Nine keys of a toy robot need something beneath them that pushes them back and closes an electrical contact for each. The contacts are open gold combs on a flat circuit board, three by three at 17 mm pitch. With the board's face as zero, each key ends in a cross 3.8 mm wide, which rests at 4.2 mm and travels 2 mm down; the key's flange then stands 1 mm above the board. Four bosses of 4.2 mm pass down to the board at ±10 mm either way from the middle key. A press should snap at about 2 N and make contact near 1.2 mm, even if the key tilts. The yearly need is 60,000.

One sheet of silicone can be spring, snap and contact carrier for all nine keys. It is compression moulded over nine carbon pills, 3 mm across, which come out bonded in.

The sheet is 46 mm square and 1 mm thick, so the keys' flanges land on it at the end of their stroke. Its four 4.3 mm holes fit over the bosses and place it.

Each dome has a conical wall about 0.5 mm thick that collapses with a snap. Its head stands 4.4 mm high, 0.2 mm above the key's resting end, so the key never rattles. The pill hangs 1.4 mm above its comb and touches after about 1.2 mm. The key still has 0.8 mm to go, so the 3.8 mm head is hollowed by a 2.2 mm cup and gives; a tilted key gets its contact that way. Shallow channels join the domes of each row, so that the air under a pressed dome can move to its neighbours. The snap force is to be tested.

The model, in CadQuery:

```python
"""Key mat. Nine collapsing domes on a sheet; each carries a carbon pill over its contact on the key board."""

import cadquery as cq

KEY_Y = 3.2
KEY_PITCH = 17
PILL_GAP = 1.4
DOME_CUP, DOME_NECK = 2.2, 2.6  # the dome's head is hollow down to its neck, so that it gives in the overtravel
TOP_SCREWS = [(i * 10, KEY_Y + j * 10) for i in (-1, 1) for j in (-1, 1)]
MAT_W = 46
MAT_T = 1
MAT_HOLE = 4.3
DOME_D = 6.4
DOME_HEAD = 3.8
DOME_H = 4.4
PILL_T = 0.5

head, foot, pill_top = DOME_HEAD / 2, DOME_D / 2, PILL_GAP + PILL_T
dome = (
    cq.Workplane("XZ")
    .polyline([(0, DOME_NECK), (DOME_CUP / 2 - 0.05, DOME_NECK), (DOME_CUP / 2, DOME_H), (head - 0.05, DOME_H), (head, DOME_NECK),
               (foot, MAT_T), (foot, 0), (foot - 0.45, 0), (foot - 0.55, MAT_T - 0.1), (head - 0.2, DOME_NECK - 0.55),
               (head - 0.25, pill_top), (0, pill_top)])
    .close()
    .revolve(360, (0, 0), (0, 1))
)
domes = (
    cq.Workplane("XY")
    .rarray(KEY_PITCH, KEY_PITCH, 3, 3)
    .eachpoint(lambda loc: dome.val().moved(loc))
)
# air ways between the domes
air_ways = (
    cq.Workplane("XY")
    .rarray(KEY_PITCH, KEY_PITCH, 2, 3)
    .box(KEY_PITCH - 2 * foot + 2, 1, 0.6, combine=False)
)
mat = (
    cq.Workplane("XY")
    .rect(MAT_W, MAT_W)
    .extrude(MAT_T)
    .edges("|Z")
    .fillet(4)
    .faces(">Z")
    .workplane(origin=(0, 0, 0))
    .rarray(KEY_PITCH, KEY_PITCH, 3, 3)
    .hole(2 * (foot - 0.2))
    .faces(">Z")
    .workplane(origin=(0, 0, 0))
    .pushPoints([(x, y - KEY_Y) for x, y in TOP_SCREWS])
    .hole(MAT_HOLE)
    .union(domes)
    .cut(air_ways)
)

result = mat
```
